We need the adjustable body of an end stop: it screws through a wall tapped M6 × 0.5 and is set from outside with a 3.5 mm hexagon key. Each slide has two, so 6,000 a year.

Measure from the striking face. A hardened nose with a 5.3 mm head, 1 mm thick, sits on your front end, and its 3.83 mm shank presses 2.5 mm into you. Behind it a plunger collar of 3.65 mm moves back 3.1 mm; its rear face starts at 5 mm. A rubber rod, 2.8 mm across and 22 mm long when free, must sit behind the collar squeezed to 18.5 mm, with space to bulge.

At the start the striking face is 12 mm ahead of the wall's outer face. It screws in 18.5 mm further, and the key end must still stand outside. The nose passes on up to 1,200 N. Shop air, 0 to 60 °C.

Length follows from the travel: 12 + 18.5 = 30.5 mm, so the key end at 32 mm still stands 1.5 mm out when fully set.

A 3.8 mm bore would be free for the collar but too tight for the nose's 3.83 mm shank: 0.03 mm of interference asks for about 900 MPa round the thin wall, and this steel yields at about 600 MPa, so the mouth would stretch and its thread swell. The bore is therefore reamed to 3.82 mm, and drilled at 3.7 mm first so that the reamer has metal to cut; that leaves a light press, at about 300 MPa, and the collar still runs free. The reamer stops 1.5 mm short of the floor, as its tapered tip can't cut a flat one. The bore's floor at 23.5 mm gives the rubber its 18.5 mm. At full squeeze the rubber is 15.4 mm long and fills 2.8² × 22 / (3.82² × 13.9 + 3.7² × 1.5) = 77% of the space, so it doesn't go solid.

The wall under the thread is about 0.8 mm, and 1,200 N gives about 106 MPa there. Stainless 420, bought quenched and tempered, carries that and resists rust without a later heat treatment. It is turned from bar and threaded along its whole length; the 3.5 mm deep socket is broached over a deeper pilot hole, which takes the chips. Nearly 3 mm of solid metal separates socket and rubber.

CAD program (OpenSCAD, mm):

```openscad
// Stop sleeve. z = 0 is the face of the nose that is pressed into it.

$fn = 96;
eps = 0.01;

FACE_BREAK = 0.15;
DRILL_POINT = 118;
SLEEVE_D = 6;
SLEEVE_L = 32;
SLEEVE_END_D = 4.9;
SOCKET_AF = 3.5;
SOCKET_MOUTH = 4.1;
SOCKET_DEPTH = 3.5;
SOCKET_PILOT_DEPTH = 4.5;
NOSE_D = 5.3;
NOSE_L = 1;
BUFFER_BORE = 3.82;   // reamed for a light press on the nose's 3.83 shank
BUFFER_PILOT = 3.7;   // and drilled
REAMER_ROOM = 1.5;    // the reamer stops this far from the floor
BUFFER_FLOOR = 23.5;

r = SLEEVE_D / 2;
seat = NOSE_D / 2;
end = SLEEVE_END_D / 2;

module body() {
    rotate_extrude()
        polygon([
            [0, NOSE_L],
            [seat, NOSE_L],
            [r, NOSE_L + r - seat],
            [r, SLEEVE_L - r + end],
            [end, SLEEVE_L],
            [0, SLEEVE_L]
        ]);
}

// Stepped bore for the buffer, open at the nose end
module buffer_hole() {
    bore = BUFFER_BORE / 2;
    pilot = BUFFER_PILOT / 2;
    rotate_extrude()
        polygon([
            [0, NOSE_L - eps],
            [bore + FACE_BREAK, NOSE_L - eps],
            [bore + FACE_BREAK, NOSE_L],
            [bore, NOSE_L + FACE_BREAK],
            [bore, BUFFER_FLOOR - REAMER_ROOM],
            [pilot, BUFFER_FLOOR - REAMER_ROOM],
            [pilot, BUFFER_FLOOR],
            [0, BUFFER_FLOOR]
        ]);
}

// Hexagon socket with its lead-in and drilled pilot, mouth at z = 0
module socket() {
    pilot = SOCKET_AF / 2;
    mouth = SOCKET_MOUTH / 2;

    // half a facet round, so that the pilot stays inside the hexagon's flats
    rotate(180 / $fn)
        rotate_extrude()
            polygon([
                [0, eps],
                [mouth, eps],
                [mouth, 0],
                [pilot, pilot - mouth],
                [pilot, -SOCKET_PILOT_DEPTH],
                [0, -SOCKET_PILOT_DEPTH - pilot / tan(DRILL_POINT / 2)]
            ]);

    translate([0, 0, -SOCKET_DEPTH])
        cylinder(h = SOCKET_DEPTH + eps, r = SOCKET_AF / 2 / cos(30), $fn = 6);
}

difference() {
    body();
    buffer_hole();
    translate([0, 0, SLEEVE_L])
        socket();
}
```
